Central body of a small robot servo, between two covers. It carries motor, gears and boards. Datum: output axis and lower seam (z = 0); y runs toward the motor.

- Outline 20 × 40 mm, from y = -10; upper seam z = 19; M2 screws pass through on 15 × 35
- Upper cover: located by its 18 mm wide slot-shaped room, centred on y = 0 to 19.85
- Lower cover: two 3.3 mm holes, 0.9 deep, round the screws at y = -7.5
- Bearing 13 × 4, top z = 16.6, y = 0: 230 N
- Bushes 4.5 mm: y = 11, top z = 16.6, 270 N; y = 19.85, top z = 21, 40 N, inside a wheel's 7.2 mm bore
- Motor 17 mm, y = 19.85, face z = 14.5, with a centring pilot 4.48 mm across and 0.8 high, two M1.6 screws 11 apart; its pinion reaches z = 18.5
- The pinion's mate, 15.06 mm across, turns at y = 11, z = 16.9 to 18.2; it slides in sideways, raised 0.4
- Boards 1 mm thick, undersides z = -0.1 and 6.2; M1.6 screws at x = ±6.6, y = 11.4 and 0
- 15,000 a year

One piece has to hold the bearing, both lower bushes and the motor, because their spacing sets the gear centres. At 15,000 a year I die-cast it in A380 and machine the seats. The cast rooms open downward, with 2.5° of draft.

A deck sunk 2.4 mm below the upper seam carries the gears. The bush at y = 19.85 sits above the motor pinion, so a tower 6.6 mm across bridges the pinion. A window 2.2 mm high lets the wheel in to mesh: raised 0.4, the wheel's top is at 18.6, under a lintel at 18.8. The window takes about a third of the tower's ring, which only has to bear 40 N.

The motor pocket is milled to 17.2 mm and leaves side walls of 1.4. It only clears the motor, whose pilot is centred in the lower end of the tower's 4.5 mm bore. A lip 0.8 high enters the upper cover with 0.03 mm to spare all round. Two rings of 3.22 mm round the screws locate the lower cover. The boards are screwed to cast ribs, two for each.

The part in CadQuery (millimetres):

```python
"""Middle section; origin on the output axis, in the lower seam. The motor lies toward -y, so y has the opposite sign to the brief's.

Names that end in _Z are heights above a point 13.5 below the lower seam.
"""

import math
import cadquery as cq

CASE_W, CASE_L = 20, 40
OUTPUT_FROM_END = 10
BOTTOM_H = 8
MIDDLE_H = 19
CORNER_R = 1.5
LEAD = 0.3  # chamfer of the lip, the bearing seat and the motor pocket
BREAK = 0.15  # chamfer of the spigots and the bush seats
SLACK = 0.1  # between faces that mustn't meet
IDLER_L = 5.5
SCREW_INSET = 2.5
BASE_Z = IDLER_L
LOW_SEAM_Z = BASE_Z + BOTTOM_H
CASE_Y = OUTPUT_FROM_END - CASE_L / 2
CORNERS = [(sx * (CASE_W / 2 - SCREW_INSET), CASE_Y + sy * (CASE_L / 2 - SCREW_INSET)) for sy in (1, -1) for sx in (1, -1)]


class Thread:
    def __init__(self, d, pitch, clearance):
        self.d = d
        self.pitch = pitch
        self.clearance = clearance

    @property
    def core(self):
        return self.d - self.pitch

    def drilled(self, length):
        """Depth of the tapping hole's full diameter under a thread of that length."""
        return length + 1.75 * self.pitch


M16 = Thread(1.6, 0.35, 1.8)
M2 = Thread(2, 0.4, 2.2)
DRILL_POINT = 140


class Gear:
    def __init__(self, module, teeth, shift):
        self.module = module
        self.teeth = teeth
        self.shift = shift

    @property
    def pitch_r(self):
        return self.module * self.teeth / 2


def gear_pair(module, pinion_teeth, wheel_teeth, shift):
    return Gear(module, pinion_teeth, shift), Gear(module, wheel_teeth, -shift)


SECOND_PINION, THIRD_WHEEL = gear_pair(0.3, 10, 49, 0.4)
THIRD_PINION, OUTPUT_WHEEL = gear_pair(0.4, 12, 43, 0.4)
CENTRE_Y = -(OUTPUT_WHEEL.pitch_r + THIRD_PINION.pitch_r)  # first and third gear
MOTOR_Y = CENTRE_Y - (THIRD_WHEEL.pitch_r + SECOND_PINION.pitch_r)  # motor and second gear
BUSH_D = 4.5
BUSH_L = 2


class Bearing:
    def __init__(self, bore, d, width, shoulder_d, shielded):
        self.bore = bore
        self.d = d
        self.width = width
        self.shoulder_d = shoulder_d
        self.shielded = shielded

    @property
    def seat_d(self):
        return self.d - 0.01  # N7


LOWER_BEARING = Bearing(5, 13, 4, 6.2, True)
LOWER_ABUTMENT_D = 8.5
DECK_Z = 30.1
TOWER_TOP_Z = 34.5
LOWER_BEARING_Z = DECK_Z - LOWER_BEARING.width
MOTOR_D = 17
MOTOR_SCREW_X = 5.5
MOTOR_Z = DECK_Z - BUSH_L - SLACK  # its front face, under the deck
MOTOR_SCREWS = [(side * MOTOR_SCREW_X, MOTOR_Y) for side in (1, -1)]
DRAFT, CAST_R, CAST_CORNER_R = 2.5, 0.8, 1.5
STOCK = 0.3  # on faces that are machined
CAVITY_X, CAVITY_END_Y, CAVITY_POST_CUT = CASE_W / 2 - 1, 8.1, 5.7  # its end wall is a ledge for the control board
CAVITY_TOP_Z = LOWER_BEARING_Z - 0.8
BOARD_RIB_W, MOTOR_GATE_Y = 3.4, -7.2  # each board is screwed to two ribs
GEAR_ROOM_R = 9
LIP_R, LIP_H, DECK_R = GEAR_ROOM_R - 0.03, 0.8, 8.2
TOWER_D, TOWER_WINDOW_D, TOWER_WINDOW_H = 6.6, 16, 2.2
MOTOR_POCKET_D = MOTOR_D + 0.2
ROOM_X, SHALLOW_CORNER_R = CASE_W / 2 - 1.2, 1.6  # the boards' seats
POST_CUT = 5.4  # the rooms' corners are cut off round the screws
BOARD_POCKET_Y, SENSOR_SEAT_W = -15, 6.4
SPIGOT_D = 3.22
SPIGOT_H = 0.8
BOARD_T = 1
CONTROL_BOARD_Z = LOW_SEAM_Z - 0.1  # its underside, just below the seam
LEDGE_Z = CONTROL_BOARD_Z + BOARD_T
BOARD_SCREW_X, BOARD_SCREW_Y = 6.6, -11.4
BOARD_SCREWS = [(side * BOARD_SCREW_X, BOARD_SCREW_Y) for side in (1, -1)]
SENSOR_SCREWS = [(side * BOARD_SCREW_X, 0) for side in (1, -1)]
BOARD_THREAD_L = 3.6
SENSOR_BOARD_Z = 19.7


def revolved(corners):
    """(radius, height) corners, revolved about z."""
    return cq.Workplane("XZ").polyline(corners).close().revolve(360, (0, 0), (0, 1))


def both_sides(corners):
    """The corners of an outline's +x half, and their mirror images."""
    return [*corners, *[(-x, y) for x, y in reversed(corners)]]


def point_length(d):
    return d / 2 / math.tan(math.radians(DRILL_POINT / 2))


def tapped_hole(thread, length):
    """A blind tapped hole from the origin, upward."""
    r, core, deep = thread.d / 2, thread.core / 2, thread.drilled(length)
    return revolved([(0, 0), (r, 0), (r, length), (core, length), (core, deep), (0, deep + point_length(thread.core))])


def lead_in(d, size, way):
    """The chamfer at the mouth of a bore that runs downward (way -1) or upward (1) from the origin."""
    return revolved([(0, 0), (d / 2 + size, 0), (d / 2, way * size), (0, way * size)])


def cylinder(d, height, x, y, z):
    """Upward from the point, or downward if the height is negative."""
    return cq.Workplane("XY", origin=(x, y, z)).circle(d / 2).extrude(height)


def oval(radius, z):
    """From the output to the motor."""
    return cq.Workplane("XY", origin=(0, MOTOR_Y / 2, z)).slot2D(2 * radius - MOTOR_Y, 2 * radius, 90)


def cored(outline, floor):
    """A room as the die's core leaves it: drafted from the seam to a rounded floor."""
    return cq.Workplane("XY").placeSketch(outline).extrude(floor, taper=DRAFT).faces(">Z").edges().fillet(CAST_R)


def rounded_polygon(corners, radius):
    wire = cq.Wire.makePolygon([cq.Vector(x, y, 0) for x, y in corners], close=True)
    return cq.Sketch().face(wire).vertices().fillet(radius).reset()


def cut_corner_room(side_x, near_y, far_y, cut, radius):
    """A room between the side walls whose far corners are cut off round the case screws."""
    across = 2 * side_x - cut
    return rounded_polygon(both_sides([(side_x, near_y), (side_x, across - side_x), (across - far_y, far_y)]), radius)


def board_pocket():
    return cut_corner_room(ROOM_X, BOARD_POCKET_Y, ROOM_X, POST_CUT, SHALLOW_CORNER_R)


def sensor_seat():
    return cq.Sketch().rect(2 * ROOM_X, SENSOR_SEAT_W).vertices().fillet(SHALLOW_CORNER_R).reset()


def cavity():
    return cut_corner_room(CAVITY_X, BOARD_SCREW_Y + BOARD_RIB_W / 2, CAVITY_END_Y, CAVITY_POST_CUT, CAST_CORNER_R)


def upper_cavity():
    """Round the two ribs that carry the sensor board."""
    rib, across = BOARD_RIB_W / 2, 2 * CAVITY_X - CAVITY_POST_CUT
    nose = BOARD_SCREW_X - rib
    corners = [(CAVITY_X, BOARD_SCREW_Y + rib), (CAVITY_X, -rib), (nose, -rib), (nose, rib), (across - rib, rib), (across - CAVITY_END_Y, CAVITY_END_Y)]
    return rounded_polygon(both_sides(corners), CAST_CORNER_R)


def motor_well():
    """Round the can, and open to the cavity between the two ribs that carry the control board."""
    wall, nose, flank = MOTOR_POCKET_D / 2 - STOCK, BOARD_SCREW_X - BOARD_RIB_W / 2, BOARD_SCREW_Y - BOARD_RIB_W / 2
    sides = both_sides([(wall, MOTOR_Y), (wall, flank), (nose, flank), (nose, MOTOR_GATE_Y)])
    outline = cq.Workplane("XY").polyline(sides).threePointArc((0, MOTOR_Y - wall), sides[0]).wire()
    return cq.Sketch().face(outline.val()).vertices("not <Y").fillet(CAST_CORNER_R).reset()


def middle_cores():
    return [
        cored(cavity(), SENSOR_BOARD_Z + BOARD_T - STOCK - LOW_SEAM_Z),
        cored(upper_cavity(), CAVITY_TOP_Z - LOW_SEAM_Z),
        cored(motor_well(), MOTOR_Z - STOCK - LOW_SEAM_Z),
    ]


deck, tower_top = DECK_Z - LOW_SEAM_Z, TOWER_TOP_Z - LOW_SEAM_Z
ledge, shelf = LEDGE_Z - LOW_SEAM_Z, SENSOR_BOARD_Z + BOARD_T - LOW_SEAM_Z
motor_front = MOTOR_Z - LOW_SEAM_Z

middle = (
    cq.Workplane("XY", origin=(0, CASE_Y, 0))
    .box(CASE_W, CASE_L, MIDDLE_H, centered=(True, True, False))
    .edges("|Z")
    .fillet(CORNER_R)
)
# lip that locates the top section, and the sunk gear deck
middle = middle.union(oval(LIP_R, MIDDLE_H).extrude(LIP_H)).faces(">Z").edges().chamfer(LEAD)
middle = middle.cut(oval(DECK_R, deck).extrude(MIDDLE_H))
# tower over the motor pinion, with a window for the first wheel
middle = middle.union(cylinder(TOWER_D, tower_top - deck, 0, MOTOR_Y, deck))
middle = middle.cut(cylinder(TOWER_WINDOW_D, TOWER_WINDOW_H, 0, CENTRE_Y, deck))
# spigots that locate the bottom section
for x, y in CORNERS[:2]:
    middle = middle.union(cylinder(SPIGOT_D, -SPIGOT_H, x, y, 0))
middle = middle.faces("<Z").edges().chamfer(BREAK)
# cast rooms, and the seats of the boards and the motor in them
for core in middle_cores():
    middle = middle.cut(core)
middle = (
    middle.cut(cq.Workplane("XY").placeSketch(board_pocket()).extrude(ledge))
    .cut(cq.Workplane("XY").placeSketch(sensor_seat()).extrude(shelf))
    .cut(cylinder(MOTOR_POCKET_D, motor_front, 0, MOTOR_Y, 0))
    .cut(lead_in(MOTOR_POCKET_D, LEAD, 1).translate((0, MOTOR_Y, 0)))
    .cut(lead_in(BUSH_D, BREAK, 1).translate((0, MOTOR_Y, motor_front)))
)
# bearing seat, and bush seats right through
middle = (
    middle.cut(cylinder(LOWER_BEARING.seat_d, -LOWER_BEARING.width, 0, 0, deck))
    .cut(cylinder(LOWER_ABUTMENT_D, -(DECK_Z - CAVITY_TOP_Z + CAST_R), 0, 0, deck))
    .cut(lead_in(LOWER_BEARING.seat_d, LEAD, -1).translate((0, 0, deck)))
)
for y, z in [(CENTRE_Y, deck), (MOTOR_Y, tower_top)]:
    middle = middle.cut(cylinder(BUSH_D, -(TOWER_TOP_Z - MOTOR_Z), 0, y, z))
    middle = middle.cut(lead_in(BUSH_D, BREAK, -1).translate((0, y, z)))
# screw holes
for x, y in CORNERS:
    middle = middle.cut(cylinder(M2.clearance, -(MIDDLE_H + SPIGOT_H), x, y, MIDDLE_H))
for x, y in MOTOR_SCREWS:
    middle = middle.cut(cylinder(M16.clearance, -(DECK_Z - MOTOR_Z), x, y, deck))
for x, y, z in [*[(x, y, ledge) for x, y in BOARD_SCREWS], *[(x, y, shelf) for x, y in SENSOR_SCREWS]]:
    middle = middle.cut(tapped_hole(M16, BOARD_THREAD_L).translate((x, y, z)))

result = middle
```
